Behind a toy robot's black mask, both eyes glance from side to side together. Design the piece that forms their whites and carries the irises.

Datum: the upright pivot axis, with z = 0 on the deck.

- Pivot: a fixed spigot, about 7.5 mm across, up to z = 4.9, with a shoulder at 0.45.
- A low ring of 37 mm radius supports the front at z = 0.45.
- Drive: a 3 mm upright pin, up to z = 2.8, circles with 3 mm radius about a point 14 mm to the side of the pivot, once a second.
- Mask: inner radius 47.9 mm. Its two 27 mm windows are centred 14.6 mm either side of the middle, at z = 13. No gap may show at either end of the swing.
- Irises: 14 mm across, facing 17 degrees left and right, with tapered edges.
- A cover's rim, at 28.5 to 30 mm radius, hangs at z = 2.8.
- 60,000 a year.

The pin's throw sets the swing: asin(3/14) = 12.4 degrees each way. A window's outer edge lies about 36 degrees from the middle, so the white must reach 48 degrees. At eye height, 35.6 mm of wall to each side just covers that. Higher up, the round window narrows only slowly: a wall that shrinks to 33.7 mm at z = 18.5 shows a 1 mm gap there at full swing, which the brief forbids. The curved wall is therefore at least 36 mm wide to each side up to z = 18.5, 33.8 mm at z = 21.5 and 28.4 mm at its top, with straight edges between. Seen from the front, it still laps the window's outer edge by at least 0.5 mm at full swing.

White injection-moulded ABS gives the colour without paint. The wall's outer radius is 47.5 mm, 0.4 mm inside the mask. It stands on a 1.6 mm sector plate that slides on the deck's ring and passes under the cover's rim.

The plate runs out sideways as a lever. Its slot is 3.2 mm wide and leaves 0.4 mm beyond the pin's travel at each end. A raised hub lengthens the bearing on the spigot to about 4 mm.

The iris holes are cones of 18.5 degrees a side. That is more than their 17 degree turn, so slides can draw straight ahead.

The model, in build123d:

```python
"""Eye carrier. The pivot is the z axis and the eyes face -y; the deck, the brief's z = 0, lies at z = 78.5 here."""

import functools
import math
from build123d import *

ADD, CUT, KEEP = Mode.ADD, Mode.SUBTRACT, Mode.INTERSECT
SIDES = (-1, 1)
FRONT = Plane.XZ  # seen from the front: heights on this plane run toward -y
DRAFT = 0.6
THIN = 1.5
CORNER = THIN / 2
MASK_T = 2.3
EYE_Z = 91.5
EYE_R = 47.5
IRIS_ANGLE = 17
IRIS_D = 14.0
IRIS_FACE = 47.1
LEVER_Z, LEVER_T, LEVER_R, THROW, CRANK_PIN = 79.0, 1.6, 14.0, 3.0, 3.0
HUB_D = 7.6
HUB_TOP = 83.4


def slope(height, angle=DRAFT):
    return abs(height) * math.tan(math.radians(angle))


def polar(radius, angle):
    return radius * math.cos(math.radians(angle)), radius * math.sin(math.radians(angle))


def mirrored(half):
    """A whole outline from the points of its right half."""
    return [*half, *((-x, y) for x, y in reversed(half) if x)]


def peg(spots, d, root, tip, mode=ADD, plane=Plane.XY, draft=DRAFT):
    """Round bosses or cored holes, d across at the tip and wider toward the root."""
    radii = [d / 2 + slope(tip - root, draft), d / 2][:: 1 if tip > root else -1]
    with Locations(*(plane.location * Pos(*spot, (root + tip) / 2) for spot in spots)):
        Cone(*radii, abs(tip - root), mode=mode) if draft else Cylinder(d / 2, abs(tip - root), mode=mode)


def turned(profile, mode=ADD, plane=Plane.XY, rounds=()):
    """A body of revolution from (radius, height) points; rounds: (point's number, radius)."""
    with BuildSketch() as section:
        Polygon(*profile, align=None)
        for k, radius in rounds:
            fillet(section.vertices().sort_by_distance(profile[k])[0], radius)
    revolve(plane.location * Plane.XZ.location * section.sketch, Axis(plane.origin, plane.z_dir), mode=mode)


def raised(sketch, root, tip, mode=ADD, plane=Plane.XY, draft=0.0):
    """A sketch on the root's level, extruded to the tip."""
    if not draft:
        extrude(plane.offset(root).location * sketch, abs(tip - root), dir=plane.z_dir * (tip - root), mode=mode)
        return
    face = sketch.face()
    body = Solid.extrude_taper(face, face.normal_at() * abs(tip - root), draft)
    add(plane.offset(root).location * (body if body.center().Z * (tip - root) > 0 else body.mirror(Plane.XY)), mode=mode)


def polygon(points, radius=0.0):
    with BuildSketch() as outline:
        Polygon(*points, align=None)
        if radius:
            fillet(outline.vertices(), radius)
    return outline.sketch


def strap(a, b, d):
    """A slot with round ends about the points a and b."""
    with BuildSketch() as outline:
        SlotCenterPoint((Vector(a) + Vector(b)) / 2, b, d)
    return outline.sketch


def inside_corners(low, high=None):
    """The sharp inside corners of the part in hand whose middles lie at this height, or between these two."""
    body, normals = solid(), {}
    for face in body.faces():
        for corner in face.edges().filter_by(lambda e: low - 0.01 < (e @ 0.5).Z < (low if high is None else high) + 0.01):
            normals.setdefault(corner, []).append(face.normal_at(corner @ 0.5))
    return ShapeList(e for e, n in normals.items() if n[0].get_angle(n[-1]) > 20 and body.is_inside(e @ 0.5 + (n[0] - n[-1]) * 0.05))


def standing_wall(r, foot, top):
    """The section of an upright curved wall, drafted on both faces."""
    lean = slope(top - foot, 1)
    return [(r - MASK_T, foot), (r, foot), (r - lean, top), (r - MASK_T + lean, top)]


def iris_plane(side):
    return Plane((0, 0, EYE_Z), x_dir=(0, 0, 1), z_dir=(*polar(1, side * IRIS_ANGLE - 90), 0))


def iris_seat(side, out):
    """A cone wide enough for its core to be drawn straight ahead."""
    with BuildPart() as p:
        peg([(0, 0)], IRIS_D + 0.06 - 2 * slope(IRIS_FACE - 44, IRIS_ANGLE + 1.5), out, 44, plane=iris_plane(side), draft=IRIS_ANGLE + 1.5)
    return p.part


@functools.cache
def make_eye_carrier():
    """The whites of both eyes, behind the mask, on a sector with a slotted lever."""
    with BuildSketch() as sector:
        Circle(EYE_R - 1)
        Polygon((0, 0), polar(80, -138), polar(80, -42), align=None, mode=KEEP)
        add(strap((0, 0), (-LEVER_R - THROW, 0), CRANK_PIN + 4.2))
        Circle(HUB_D / 2 + 1.6)
        add(strap((THROW - LEVER_R + 0.3, 0), (-LEVER_R - THROW - 0.3, 0), CRANK_PIN + 0.2), mode=CUT)
    with BuildPart() as p:
        turned(standing_wall(EYE_R, LEVER_Z, 105.4))
        raised(polygon(mirrored([(36.6, LEVER_Z - 1), (36, 97), (33.8, 100), (28, 105.8)])), 10, 60, KEEP, FRONT)  # fills the mask's windows at full swing
        raised(sector.sketch, LEVER_Z, LEVER_Z + LEVER_T)
        fillet(inside_corners(LEVER_Z + LEVER_T), CORNER)
        peg([(0, 0)], HUB_D + 2.9, LEVER_Z + LEVER_T, HUB_TOP - 0.1)
        peg([(0, 0)], HUB_D + 0.1, LEVER_Z, HUB_TOP, CUT)
        peg([(0, 0)], HUB_D + 0.1, LEVER_Z, LEVER_Z + 0.4, CUT, draft=45)
        for s in SIDES:
            add(iris_seat(s, 50), mode=CUT)
    return p.part


result = make_eye_carrier()
```
